This runner is screwed under a drone's battery case, 35 mm wide and 300 mm long, so that a 2 kg pack can be pushed home by hand and held by one hand-turned M5 bolt. From the case's front face, rearward positive, M3 screws enter the case at 7 and 293 mm, the tray's M5 nut lies at -37 mm when the pack is home, and two guides 2 mm thick and 22.6 mm apart run from -1 to 231 mm, their mouth widened by 4 mm on each side. Behind them, from 233 to 247 mm, a hoop on the tray goes round the case with 0.4 mm of play and holds its rear end down, so the bolt has only to hold the front end and keep the pack from sliding out. The case must ride clear above the guides, and its runner has to stop with the bolt over its nut; 300 a year, for outdoor use.

At 3 mm thick, the runner holds the case 1 mm above the 2 mm guides. It is 22 mm wide, which leaves 0.3 mm on each side.

A toe leads the case by 7 mm and tapers to 12 mm over its last 25 mm. It enters a mouth about 30 mm wide, so the pack finds the guides even when it starts off line. At the front, 35 mm wide shoulders meet the guides' ends with 0.1 mm to spare, which puts the 5.5 mm bolt hole over the nut at -37 mm.

All this is flat outline, so it is laser-cut from 6061-T6. Only the two case screws need a second step: they are countersunk from below so that their heads don't scrape the tray. A 250 x 12 mm slot removes 24 g and leaves 5 mm of metal on each side.

The part in OpenSCAD (millimetres):

```openscad
// Battery slide. The toe finds the rails; the shoulders stop on them with the ring bolt over its nut.

$fn = 96;
eps = 0.01;

CLEAR_3 = 3.4;
CLEAR_5 = 5.5;
CASE_Y = -103;
CASE_W = 35;
CASE_L = 300;
END_T = 3;
END_SPIGOT = 8;
END_SCREW_Y = END_T + END_SPIGOT / 2;
SLIDE_T = 3;
SLIDE_W = 22;
SLIDE_TOE = 7;
SLIDE_TOE_W = 12;
SLIDE_TAPER_L = 25;
SLIDE_SLOT = [250, 12];
SLIDE_STOP_L = 4;
RING_Y = -37;
RAIL_FROM = CASE_Y - 1;

SINK = 6.8;
TAIL_R = 9;
TOE_R = 3;
STOP_R = 1;

toe = CASE_L + SLIDE_TOE;
taper = atan((SLIDE_W - SLIDE_TOE_W) / 2 / SLIDE_TAPER_L);

// Tongue with a rounded tail and toe; the corners where the taper starts stay sharp.
module tongue() {
    toe_x = SLIDE_TOE_W / 2 - TOE_R * tan(45 - taper / 2);
    hull() {
        for (side = [-1, 1]) {
            translate([side * (SLIDE_W / 2 - TAIL_R), RING_Y - 9 + TAIL_R])
                circle(TAIL_R);
            translate([side * toe_x, toe - TOE_R])
                circle(TOE_R);
        }
        translate([-SLIDE_W / 2, RING_Y])
            square([SLIDE_W, toe - SLIDE_TAPER_L - RING_Y]);
    }
}

module shoulders() {
    translate([0, RAIL_FROM - CASE_Y - 0.1 - SLIDE_STOP_L / 2])
        offset(r = STOP_R)
            square([CASE_W - 2 * STOP_R, SLIDE_STOP_L - 2 * STOP_R], center = true);
}

module slot() {
    hull()
        for (side = [-1, 1])
            translate([0, CASE_L / 2 + side * (SLIDE_SLOT[0] - SLIDE_SLOT[1]) / 2])
                circle(d = SLIDE_SLOT[1]);
}

module plan() {
    difference() {
        union() {
            tongue();
            shoulders();
        }
        slot();
        translate([0, RING_Y])
            circle(d = CLEAR_5);
    }
}

// Clearance hole, countersunk from below.
module screw_hole() {
    translate([0, 0, -eps]) {
        cylinder(d = CLEAR_3, h = SLIDE_T + 2 * eps);
        cylinder(r1 = SINK / 2 + eps, r2 = 0, h = SINK / 2 + eps);
    }
}

difference() {
    linear_extrude(SLIDE_T)
        plan();
    for (y = [END_SCREW_Y, CASE_L - END_SCREW_Y])
        translate([0, y, 0])
            screw_hole();
}
```
